Design one half of a current transformer's insulating case, split at mid-depth. One part number serves both halves: 40,000 a year.

Datum: window centre on the split; x toward the terminals, y along the window.

- Busbars: 122 (y) x 52 mm clear, with 8 mm of air to the coil.
- Coil, 0.85 kg: 26.8 deep, centred on the split; opening 133.2 x 83.2, outside 160.8 x 110.8, sides bowed outward. Foam pads, 40 x 15 at y ±74, are squeezed to 3.6 against it.
- Terminals at y ±22: 8 mm square at x 65.5 to 67.7 and 70 to 73, a 7 mm neck between; 1.2 N m.
- Terminal cover: 56.5 x 27 inside, rim at x 72, fits only lengthwise; its M3 nut (5.5 x 2.4) starts at x 70.5.
- Feet: pocket mouths 11 x 3.6 at x −64.3, y ±27.
- Bar clamps: grooves 10 x 2.5 at y ±27, window's +x wall.
- Case screws: four 3.5 x 16 tapping screws, heads 6.6 across and 2.9 high, two from each face.

The half must mate with itself turned over about x, so every joint feature has its partner at −y: spigots on two screw bosses and sockets on the others, a tongue at one end of the tunnel and a rebate at the other. The 6 mm tongue gives about 9 mm of air from bar to coil. A butt joint would give under 4.

Flame-retardant ABS is injection moulded with a straight pull, so all seats open to the split. Outer walls are 2 mm. The tunnel's are 2.5, to be halved at the lap.

Ribs and hollow buttresses stop 0.5 mm short of the coil's opening. Lower ribs, 5 mm above the floor, carry the pads.

Cheeks 4 mm thick and the recesses in the plinth together grip the terminals' flats over 4.2 mm of length: 6 x 1200 / (64 x 4.2) = 27 MPa, against about 40 for ABS.

A fence of 29 x 26.5 mm on the plinth enters the cover only lengthwise.

The model, in build123d:

```python
"""Shell. z = 0 is the half's outer face; the split, the brief's datum, is at z = 24."""

from build123d import *

CASE_X, CASE_Y, HALF = 137, 169, 24
WALL, RIB, DRAFT, BORE_DRAFT, PLAY = 2, 1.5, 1, 0.6, 0.1
CORNER_R, EDGE_R = 3, 1
WINDOW_X, WINDOW_Y, MOUTH = 52, 122, 2  # CT window for up to three bars 120 x 10
TUNNEL_WALL = 2.5
LAP_H, LAP_L = 6, 6  # the tunnel's ends are lapped: 9 of clearance and 10 of creepage from bar to winding
LEAD_IN, LEAD_IN_ANGLE, TIP = 1, 15, 0.3  # on all that meets as the case shuts
STOP_Z, STOP_T, STOP_PLAY = 17.5, 1.2, 0.5  # stops in the coil's eye
END_RIBS, END_RIB_PITCH, BUTTRESS_W, BUTTRESS_PITCH = 10, 4, 14, 102
MOUNT_PITCH = 54  # of the foot pockets and the clamp grooves; feet and bar clamps are a loose kit
GROOVE_W, GROOVE_DEEP = 10, 2.5
FOOT_X, FOOT_T, FOOT_W = -64.3, 3.6, 11
FIELD_DEEP = 0.4
FIELDS = [(57, 0, 12.5, 42), (54, 30, 7, 7), (54, -30, 7, 7), (-53, 0, 10.5, 15)]  # rating plate and polarity fields: x, y, sizes
BOSS_X, BOSS_Y, BOSS_D, WELL_D = 58.5, 73, 11, 8
HEAD_BOSSES = [(BOSS_X, -BOSS_Y), (-BOSS_X, BOSS_Y)]  # two screws enter from each face
PILOT_BOSSES = [(x, -y) for x, y in HEAD_BOSSES]
HEAD_WELL, PILOT_WELL, CLEAR_D, PILOT_D = 19, 15, 3.9, 2.8
SPIGOT_D, SPIGOT_H = 6, 1.5
PLINTH_Y, PLINTH_Z, PLINTH_H, PLINTH_WALL = 60, 30.5, 3.5, 3
PLINTH_X = CASE_X / 2 + PLINTH_H
FENCE_Y, FENCE_Z, FENCE_H = 29, 26.5, 3.5  # parts the terminals; the cover passes over it only lengthwise
TERMINAL_PITCH = 44
SQUARE = 8
NECK_D = 7
NECK_L = 2
HEAD_SUNK, COLLAR_L, CHEEK_T = 2, 2.5, 4  # the flats of the sunk head and the collar sit between cheeks without play
NECK_X = PLINTH_X - HEAD_SUNK - NECK_L
COVER_HOLE = 3.4
M3 = 3
NUT_AF, NUT_T, NUT_WALL, NUT_HOUSE = 5.5, 2.4, 1.5, 10  # ISO 4032 M3
EYE_X, EYE_Y, EYE_R, LONG_BOW_R, SHORT_BOW_R = 88, 138, 6, 540, 240
WRAP_T = 1  # crepe paper
LAYER_T = 1.4
OVER_WIRE = WRAP_T + LAYER_T  # from the steel to the coil's outside
PAD_Z = 7
UP = (Align.CENTER, Align.CENTER, Align.MIN)
DOWN = (Align.CENTER, Align.CENTER, Align.MAX)
JOINT = Plane.XY.offset(HALF)


def pair(x, pitch):
    return [(x, -pitch / 2), (x, pitch / 2)]


def shell_outside():
    """The half case as a solid, with all that is formed from its face."""
    with BuildPart() as body:
        with BuildSketch(JOINT):
            RectangleRounded(CASE_X, CASE_Y, CORNER_R)
        extrude(amount=-HALF, taper=DRAFT)
        fillet(faces().sort_by(Axis.Z)[0].edges(), EDGE_R)
        # Window with a chamfered mouth and two clamp grooves
        with BuildSketch(JOINT):
            Rectangle(WINDOW_X, WINDOW_Y)
        extrude(amount=-HALF, taper=-DRAFT, mode=Mode.SUBTRACT)
        chamfer(faces().sort_by(Axis.Z)[0].inner_wires()[0].edges(), MOUTH)
        with BuildSketch(JOINT), Locations(pair(WINDOW_X / 2, MOUNT_PITCH)):
            Rectangle(2 * GROOVE_DEEP, GROOVE_W)
        extrude(amount=-HALF, taper=-DRAFT, mode=Mode.SUBTRACT)
        # Terminal plinth, with the fence on it, chamfered to guide the cover
        for x, high, wide, deep in (CASE_X / 2, PLINTH_H, PLINTH_Y, PLINTH_Z), (PLINTH_X, FENCE_H, FENCE_Y, FENCE_Z):
            with BuildSketch(JOINT), Locations((x, 0)):
                Rectangle(2 * high, wide)
            extrude(amount=-deep / 2, taper=BORE_DRAFT)
        chamfer(faces().sort_by(Axis.X)[-1].edges().sort_by(Axis.Z)[:-1], LEAD_IN)
        # Foot pockets, marking fields and screw wells
        with BuildSketch(), Locations(pair(FOOT_X, MOUNT_PITCH)):
            Rectangle(FOOT_T, FOOT_W)
        extrude(amount=HALF, taper=BORE_DRAFT, mode=Mode.SUBTRACT)
        with BuildSketch():
            for x, y, *size in FIELDS:
                with Locations((x, y)):
                    Rectangle(*size)
        extrude(amount=FIELD_DEEP, taper=5, mode=Mode.SUBTRACT)
        for bosses, deep in (HEAD_BOSSES, HEAD_WELL), (PILOT_BOSSES, PILOT_WELL):
            with BuildSketch(), Locations(bosses):
                Circle(WELL_D / 2)
            extrude(amount=deep, taper=DRAFT, mode=Mode.SUBTRACT)
    return body.part


def coil_stops():
    """Ribs on the tunnel's ends and hollow buttresses on its sides centre the coil by its eye."""
    top, rim = Plane.XY.offset(STOP_Z), -OVER_WIRE - STOP_PLAY
    with BuildPart() as stops:
        with BuildSketch(top):
            with Locations(pair(0, BUTTRESS_PITCH)):
                Rectangle(EYE_X, BUTTRESS_W)
            with Locations(pair(0, EYE_Y)), GridLocations(END_RIB_PITCH, 0, END_RIBS, 1):
                Rectangle(STOP_T, EYE_Y - WINDOW_Y)
        extrude(amount=-STOP_Z, taper=-BORE_DRAFT)
        for deep, out in (0, -LEAD_IN / 2), (LEAD_IN, 0), (STOP_Z, 2 * PLAY):
            with BuildSketch(top.offset(-deep)):
                add(eye(rim + out))
        loft(ruled=True, mode=Mode.INTERSECT)
        with BuildSketch(top):
            with Locations(pair(0, BUTTRESS_PITCH)):
                Rectangle(EYE_X, BUTTRESS_W - 2 * STOP_T)
            add(eye(rim - RIB), mode=Mode.INTERSECT)
        extrude(amount=-STOP_Z, taper=BORE_DRAFT, mode=Mode.SUBTRACT)
    return stops.part


def shell_room():
    """The room for the coil, between outer wall, tunnel, bosses, pocket walls and stops."""
    deep, inside, between = HALF - WALL, CASE_X / 2 - WALL, TERMINAL_PITCH - SQUARE - 2 * CHEEK_T
    with BuildPart() as room:
        with BuildSketch(JOINT):
            RectangleRounded(CASE_X - 2 * WALL, CASE_Y - 2 * WALL, CORNER_R - WALL)
        extrude(amount=-deep, taper=DRAFT)
        with BuildSketch(JOINT):
            RectangleRounded(WINDOW_X + 2 * TUNNEL_WALL, WINDOW_Y + 2 * TUNNEL_WALL, TUNNEL_WALL)
            with Locations(HEAD_BOSSES + PILOT_BOSSES):
                Circle(BOSS_D / 2)
        extrude(amount=-deep, taper=-DRAFT, mode=Mode.SUBTRACT)
        fillet(faces().sort_by(Axis.Z)[0].edges(), WALL / 4)
        with BuildSketch(JOINT):
            with Locations(pair(WINDOW_X / 2, MOUNT_PITCH)):
                RectangleRounded(2 * (GROOVE_DEEP + TUNNEL_WALL), GROOVE_W + 2 * TUNNEL_WALL, WALL)
            with Locations(pair(FOOT_X, MOUNT_PITCH)):
                Rectangle(FOOT_T + 2 * RIB, FOOT_W + 2 * RIB)
        extrude(amount=-deep, taper=-DRAFT, mode=Mode.SUBTRACT)
        add(coil_stops(), mode=Mode.SUBTRACT)
        # The end ribs run on, low, to the outer wall and carry the pads
        with BuildSketch(Plane.XY.offset(PAD_Z)), GridLocations(END_RIB_PITCH, 0, END_RIBS, 1):
            Rectangle(STOP_T, CASE_Y)
        extrude(amount=-PAD_Z, taper=-BORE_DRAFT, mode=Mode.SUBTRACT)
        # Two cheeks flank each terminal, as far in as its collar
        with BuildSketch(JOINT), Locations(pair(NECK_X, TERMINAL_PITCH)), Locations(pair(0, SQUARE + CHEEK_T)):
            Rectangle(2 * COLLAR_L, CHEEK_T)
        extrude(amount=-deep, taper=-BORE_DRAFT, mode=Mode.SUBTRACT)
        # The plinth is hollow, but for the cheeks and the nut's housing
        with BuildSketch(JOINT):
            with Locations(pair(NECK_X - COLLAR_L, TERMINAL_PITCH)):
                Rectangle(2 * (COLLAR_L + 2 * PLAY), SQUARE)
            with Locations(pair(inside, (NUT_HOUSE + between) / 2)):
                Rectangle(2 * (PLINTH_X - PLINTH_WALL - inside), (between - NUT_HOUSE) / 2)
            with Locations((PLINTH_X - NUT_WALL - NUT_T / 2 - PLAY, 0)):
                Rectangle(NUT_T, M3)
        extrude(amount=WALL - PLINTH_Z / 2, taper=BORE_DRAFT)
        # The fence is an open frame
        with BuildSketch(JOINT), Locations((PLINTH_X + FENCE_H, 0)):
            Rectangle(2 * FENCE_H, FENCE_Y - 2 * WALL)
        extrude(amount=RIB - FENCE_Z / 2, taper=BORE_DRAFT)
    return room.part


def lap(end, inner, outer, long):
    """A band round one end of the window, from inner to outer off its edge, with legs that run long down its sides."""
    with BuildSketch() as strip:
        RectangleRounded(WINDOW_X + 2 * outer, WINDOW_Y + 2 * outer, outer)
        RectangleRounded(WINDOW_X + 2 * inner, WINDOW_Y + 2 * inner, inner, mode=Mode.SUBTRACT)
        with Locations((0, end * WINDOW_Y / 2)):
            Rectangle(CASE_X, 2 * long, mode=Mode.INTERSECT)
    return strip.sketch


def eye(out):
    """The core's opening, grown all round by out."""
    with BuildSketch() as outline:
        Rectangle(CASE_X, CASE_Y)
        for side in 1, -1:
            with Locations((side * (LONG_BOW_R - EYE_X / 2), 0)):
                Circle(LONG_BOW_R + out, mode=Mode.INTERSECT)
            with Locations((0, side * (SHORT_BOW_R - EYE_Y / 2))):
                Circle(SHORT_BOW_R + out, mode=Mode.INTERSECT)
        fillet(vertices().filter_by(lambda v: abs(v.Y) > EYE_Y / 4), EYE_R + out)
    return outline.sketch


plinth = Plane((PLINTH_X, 0, HALF), x_dir=(0, 1, 0), z_dir=(1, 0, 0))
with BuildPart() as shell:
    add(shell_outside())
    add(shell_room(), mode=Mode.SUBTRACT)
    # A spigot on each pilot boss bottoms in a socket of the other half; the screw's thread starts below it
    with Locations(JOINT), Locations(PILOT_BOSSES):
        Cylinder(SPIGOT_D / 2, SPIGOT_H, align=UP)
    chamfer(faces().group_by(Axis.Z)[-1].edges(), TIP)
    with Locations(JOINT), Locations(PILOT_BOSSES):
        Cylinder(CLEAR_D / 2, SPIGOT_H, align=UP, mode=Mode.SUBTRACT)
        Cone((PILOT_D - PLAY) / 2, (PILOT_D + PLAY) / 2, HALF - PILOT_WELL, align=DOWN, mode=Mode.SUBTRACT)
    with Locations(JOINT), Locations(HEAD_BOSSES):
        CounterBoreHole(CLEAR_D / 2, SPIGOT_D / 2 + PLAY, SPIGOT_H)
    # A tongue at one end of the tunnel enters the rebate at the other half's end
    with BuildSketch(JOINT):
        add(lap(1, TUNNEL_WALL / 2 + PLAY, TUNNEL_WALL, LAP_L))
    extrude(amount=LAP_H, taper=BORE_DRAFT)
    chamfer(faces().sort_by(Axis.Z)[-1].edges(), TIP)
    with BuildSketch(JOINT):
        add(lap(-1, TUNNEL_WALL / 2 - PLAY, 2 * TUNNEL_WALL, LAP_L + 3 * PLAY))
    extrude(amount=-LAP_H - 3 * PLAY, taper=BORE_DRAFT, mode=Mode.SUBTRACT)
    # Half seats: the terminals' necks and heads, with a flared mouth, the sealing screw and its nut
    with BuildSketch(plinth):
        Circle(COVER_HOLE / 2)
        with GridLocations(TERMINAL_PITCH, 0, 2, 1):
            Circle(NECK_D / 2 + PLAY)
    extrude(amount=2 * PLINTH_H, both=True, mode=Mode.SUBTRACT)
    for wide, deep, taper in (SQUARE, SQUARE / 2 + PLAY, BORE_DRAFT), (SQUARE + LEAD_IN / 2, LEAD_IN, LEAD_IN_ANGLE):
        with BuildSketch(JOINT), Locations(pair(NECK_X + NECK_L + COLLAR_L, TERMINAL_PITCH) + pair(NECK_X - COLLAR_L, TERMINAL_PITCH)):
            Rectangle(2 * COLLAR_L, wide)
        extrude(amount=-deep, taper=taper, mode=Mode.SUBTRACT)
    with BuildSketch(plinth.offset(-NUT_WALL)):
        RegularPolygon(NUT_AF / 2 + PLAY, 6, major_radius=False)
    extrude(amount=-NUT_T - 2 * PLAY, mode=Mode.SUBTRACT)

result = shell.part
```
